- One of two upright plates that hang the electronics deck and the battery from a robot's central tube.
- Datum: the tube's axis, z up.
- On the tube: a collar with a 36 mm flange, a pilot of 17.97 mm and three M3 screws on a 25 mm circle.
- To the other plate, 88 mm away: four rods with M4 threads, at (±19, -24) and (±15, -106).
- The deck is 60 mm wide and 4 mm thick, its middle at z = -54. It has two tabs 12 mm wide at x = ±13, each reaching 4 mm into the plate.
- The robot's hands sweep past outside a radius of 124 mm.
- Load: about 5 N a plate at the bottom of a swing. A motion sensor on the deck must not rattle.
- Needed: four a year.

With only about 5 N to carry, stiffness and quick making matter more than strength. I cut the plate by laser from 4 mm acrylic, which also makes the deck's tabs end flush.

The outline wraps the fixing points: a 20 mm radius round the tube and 7 mm radii at the rods and beside the deck. Its farthest corner is 114 mm from the axis, so the passing hands clear it by 10 mm.

An 18.3 mm hole centres the plate on the collar's pilot. The M3 and M4 holes are clearance holes.

The tab slots are 12.5 × 4.5 mm, half a millimetre over the tabs, so that the deck goes in without force. The deck lies on the slots' floors, and epoxy fills the gap and stops any rattle at the sensor.

The model, in OpenSCAD:

```openscad
// Carrier plate, drawn flat: the tube's axis is Z here, and the brief's z (up) is Y.

$fn = 96;

M3_CLEAR = 3.4;
M4_CLEAR = 4.5;
THIN = 4;
MOTOR_BORE = 18;
COLLAR_PCD = 25;
PILOT_HOLE = MOTOR_BORE + 0.3;
CARRIER_TOP_R = 20;
CARRIER_CORNER_R = 7;
FRAME_SPACERS = [[19, -24], [15, -106]];  // each on both sides
DECK_W = 60;
DECK_TOP = -52;
TAB_W = 12;
TAB_X = 13;
TAB_PLAY = 0.5;

deck_z = DECK_TOP - THIN / 2;
corners = [FRAME_SPACERS[1], [DECK_W / 2 - CARRIER_CORNER_R, deck_z], FRAME_SPACERS[0]];

module outline() {
    hull() {
        circle(r = CARRIER_TOP_R);
        for (side = [-1, 1], p = corners)
            translate([side * p[0], p[1]])
                circle(r = CARRIER_CORNER_R);
    }
}

module collar_screws() {
    for (a = [90, 210, 330])
        rotate(a)
            translate([COLLAR_PCD / 2, 0])
                circle(d = M3_CLEAR);
}

module spacer_screws() {
    for (side = [-1, 1], p = FRAME_SPACERS)
        translate([side * p[0], p[1]])
            circle(d = M4_CLEAR);
}

// the deck's tabs lie on the floors of these
module tab_slots() {
    for (side = [-1, 1])
        translate([side * TAB_X, deck_z + TAB_PLAY / 2])
            square([TAB_W + TAB_PLAY, THIN + TAB_PLAY], center = true);
}

linear_extrude(height = THIN)
    difference() {
        outline();
        circle(d = PILOT_HOLE);
        collar_screws();
        spacer_screws();
        tab_slots();
    }
```
